A drone's landing gear has 16 mm carbon cross tubes, and flat things must be fixed to them: a plate that carries the tank coupling, and a small radar. Each has a flat face that touches the tube, with M4 threads 17.5 mm either side of the tube's axis. The fixing must stop the tube from turning or sliding, without holes in the carbon. The coupling's parts weigh well under 1 kg, though a full tank is pushed into them by hand; the radar weighs 95 g. Vibration, water and chemicals. 1,800 a year.

Friction has to hold, so I need a strap that is sure to squeeze. The saddle arches over the tube with a 3 mm wall, and its flat feet stop 1 mm short of the face that they are screwed to. Tightening the screws can't close that gap before the tube is gripped.

The section is the same from end to end, so one aluminium extrusion gives the whole shape. It is sawn into 30 mm lengths, long enough to keep the plate square to the tube, and drilled with two 4.5 mm holes. A moulded strap would creep and lose its squeeze. The feet are 3 mm thick and reach past the screws, 47 mm over all.

The part in build123d (millimetres):

```python
"""Keel saddle."""

from math import radians, tan
from build123d import *

CLEAR = {3: 3.4, 4: 4.5, 5: 5.5, 6: 6.2, 8: 8.2}  # holes for screws
BRACE_D = 16
TEE_WALL = 3
SADDLE_W, SADDLE_GAP, SADDLE_REACH = 30, 1, 9.5  # reach: from the tube to each screw
CUT = Mode.SUBTRACT
UP = (Align.CENTER, Align.CENTER, Align.MIN)


def rod(d, start, end, mode=Mode.ADD, draft=0):
    """A cylinder from start to end, which narrows on the way if it has draft."""
    way = Vector(end) - Vector(start)
    with Locations(Plane(start, z_dir=way).location):
        if draft:
            Cone(d / 2, d / 2 - way.length * tan(radians(draft)), way.length, align=UP, mode=mode)
        else:
            Cylinder(d / 2, way.length, align=UP, mode=mode)


def saddle_section(tube):
    """Its feet stop short of what it is screwed to, so that the screws squeeze the tube."""
    foot = SADDLE_GAP - tube / 2
    with BuildSketch() as section:
        with Locations((0, foot)):
            Rectangle(tube + 2 * SADDLE_REACH + 12, TEE_WALL, align=(Align.CENTER, Align.MIN))
        for d, mode in ((tube + 2 * TEE_WALL, Mode.ADD), (tube, CUT)):
            Circle(d / 2, mode=mode)
            Rectangle(d, tube, align=(Align.CENTER, Align.MAX), mode=mode)
        split(bisect_by=Plane.ZX.offset(foot))
    return section.sketch


tube = BRACE_D

with BuildPart() as saddle:
    extrude(saddle_section(tube), amount=SADDLE_W / 2, both=True)
    for x in (-tube / 2 - SADDLE_REACH, tube / 2 + SADDLE_REACH):
        rod(CLEAR[4], (x, 0, 0), (x, -tube, 0), CUT)

result = saddle.part
```
